Please design the moving blade that strips flat cable and scores round cable in a hand crimping tool. It lies on a flat steel face, held by one M3 pan-head screw; take the screw's centre as datum, x toward the hand, y up from the cable.

Two round pegs, 2.4 mm across and 0.7 mm high, stand on the face at (±8.6, +1) to locate it. The cutting edge must lie at y = −5 mm, in the plane of the face. It works against a fixed blade from x = −10.5 to +4.3 mm, and its end must reach x = +11.5 mm to score round cable. A guard passes 3.4 mm above the face, and the screw's head takes 2.4 mm of that.

A hard squeeze puts 800 N on the edge. The tool lives in a damp van. Users may replace the blade. We build 50,000 tools a year, one blade in each.

Under the guard, the screw's head leaves 1.0 mm for the blade, so it is 0.8 mm thick. The damp asks for stainless steel that hardens: 420, blanked, hardened to 54 HRC and ground.

The edge is one straight line, 23.2 mm long, so the wheel runs out at both ends and one edge serves both jobs. The bevel is on the outer side only, at 22°, which keeps the edge in the plane of the mounting face.

One screw can't stop a blade from turning. A notch, 2.6 mm wide, runs in from each end to its peg, with 0.1 mm of play all round. The pegs take the cutting force, though not equally: spread along the fixed blade, it centres on x = −3.1 mm, so the peg at x = −8.6 takes 800 × 11.7 / 17.2 = 544 N, and 544 / (2.4 × 0.7) = 324 MPa in bearing. The screw, in a 3.2 mm hole, only clamps. Between notch and edge 4.7 mm of steel remains. The back corners are rounded to 1.5 mm for the fingers that change it.

The part in FreeCAD (millimetres):

```python
"""Upper blade."""

from math import radians, tan

import FreeCAD as App
import Part
from FreeCAD import Vector

PLAY = 0.1  # round each peg, added to its notch
BLADE_T = 0.8
BEVEL = 22
SCREW_HOLE = 3.2
PEG_D = 2.4
UPPER_BLADE = dict(length=23.2, edge=5, back=4.4, pegs=8.6)
PEG_RISE = 1


def plate(corners, thickness):
    """A plate through corners (x, y, radius)."""
    points = [Vector(x, y, 0) for x, y, radius in corners]
    body = Part.Face(Part.makePolygon(points + points[:1])).extrude(Vector(0, 0, thickness))
    for x, y, radius in corners:
        if radius:
            middle = Vector(x, y, thickness / 2)
            corner = min(body.Edges, key=lambda e: e.CenterOfMass.distanceToPoint(middle))
            body = body.makeFillet(radius, [corner])
    return body


def blade_corners(length, edge, back, pegs):
    x, y, w = length / 2, PEG_RISE, PEG_D / 2 + PLAY
    notch = [(x, y - w, 0.4), (pegs - w, y - w, w - 0.05), (pegs - w, y + w, w - 0.05), (x, y + w, 0.4)]
    half = [(x, -edge, 0), *notch, (x, back, 1.5)]
    return [(way * dx, dy, r) for way in (1, -1) for dx, dy, r in half[::way]]


blade = UPPER_BLADE

edge = blade["edge"]
length = blade["length"]
profile = Part.makePolygon([
    Vector(-length, -edge, 0),
    Vector(-length, 3 - edge, 3 * tan(radians(BEVEL))),
    Vector(-length, -edge, 2),
    Vector(-length, -edge, 0),
])
bevel = Part.Face(profile).extrude(Vector(2 * length, 0, 0))

screw_hole = Part.makeCylinder(SCREW_HOLE / 2, BLADE_T)

result = plate(blade_corners(**blade), BLADE_T).cut(screw_hole).cut(bevel)
Part.show(result)
```
